A spring clamp that grips a wet lance is held together by two upright rods, 240 a year. Taking the top of the lower support's arm as zero, the rod stands in an 8.1 mm hole through the 14 mm thick arm, with an M8 lock nut 9.2 mm high beneath; a yoke with a 10.5 mm hole carries a spring of 12.5 mm bore from 75 mm up, and may rise 13 mm. The spring is 45 mm long when set and 55.5 free, and a 1.6 mm washer of 8.4 mm bore and a hand knob with an M8 thread 34.5 mm deep press on it. The knob must stop 4.5 mm below its set place, must stay on the rod with the spring free and the yoke raised, and pulls with up to 465 N.

Strength settles little: 465 N on an M8 thread's 36.6 mm² is 13 MPa. The lengths decide the shape, and 303 bar, turned down and threaded at each end, gives them and stands the wet.

The shank is 10 mm, which passes the yoke and the spring but not the washer. Its upper shoulder is therefore the knob's stop: 75 + 45 − 4.5 = 115.5 mm.

The top is at 151 mm. With the yoke raised and the spring free, the washer's top is at 75 + 13 + 55.5 + 1.6 = 145.1 mm, which leaves 6 mm of thread in the knob. At the stop the rod enters the knob by 33.9 mm, just inside its 34.5 mm thread.

The foot is 25 mm long, enough for arm and nut. A 4 mm hexagon socket in the top holds the rod while the nut is tightened.

The model, in CadQuery:

```python
"""Tie rod. Origin at the lower shoulder. A key holds it while its nut is tightened, and the upper shoulder ends the knob's travel."""

import math
import cadquery as cq

LANCE_Z = 106
MODULE = 2
GEAR_TEETH = 45
SHAFT_GAP = MODULE * GEAR_TEETH
LOW_Z, HIGH_Z = LANCE_Z - SHAFT_GAP / 2, LANCE_Z + SHAFT_GAP / 2
SHOE_DROP = 4.5  # the yoke sinks this far at most as the blocks that grip the lance wear, and the knob follows it
SUPPORT_T = 14
SUPPORT_RISE = 6
YOKE_FLAT = 0
SADDLE_SINK = 3
YOKE_Z = HIGH_Z - SUPPORT_RISE + SUPPORT_T / 2 - SADDLE_SINK
KNOB_TRAVEL = SHOE_DROP
SPRING_FITTED = 45
SPRING_Z = YOKE_Z + YOKE_FLAT
ROD_D, ROD_TOP, ROD_FOOT, ROD_HEX = 10, 225, 25, 4
ROD_Z = LOW_Z + SUPPORT_RISE + SUPPORT_T / 2
ROD_SHANK, ROD_L = SPRING_Z + SPRING_FITTED - KNOB_TRAVEL - ROD_Z, ROD_TOP - ROD_Z


def hexagon_socket(top, across, depth):
    """The room of a key's socket, which is drilled a little deeper."""
    drilled = cq.Workplane("XY").workplane(offset=top - depth - 1).circle(across / 2).extrude(1)
    return (
        cq.Workplane("XY")
        .workplane(offset=top)
        .polygon(6, across / math.cos(math.pi / 6))
        .extrude(-depth)
        .union(drilled)
    )


shank = cq.Workplane("XY").circle(ROD_D / 2).extrude(ROD_SHANK)

result = (
    cq.Workplane("XY")
    .workplane(offset=-ROD_FOOT)
    .circle(8 / 2)
    .extrude(ROD_FOOT + ROD_L)
    .faces("<Z or >Z")
    .edges()
    .chamfer(1)
    .union(shank)
    .cut(hexagon_socket(ROD_L, ROD_HEX, ROD_HEX))
)
```
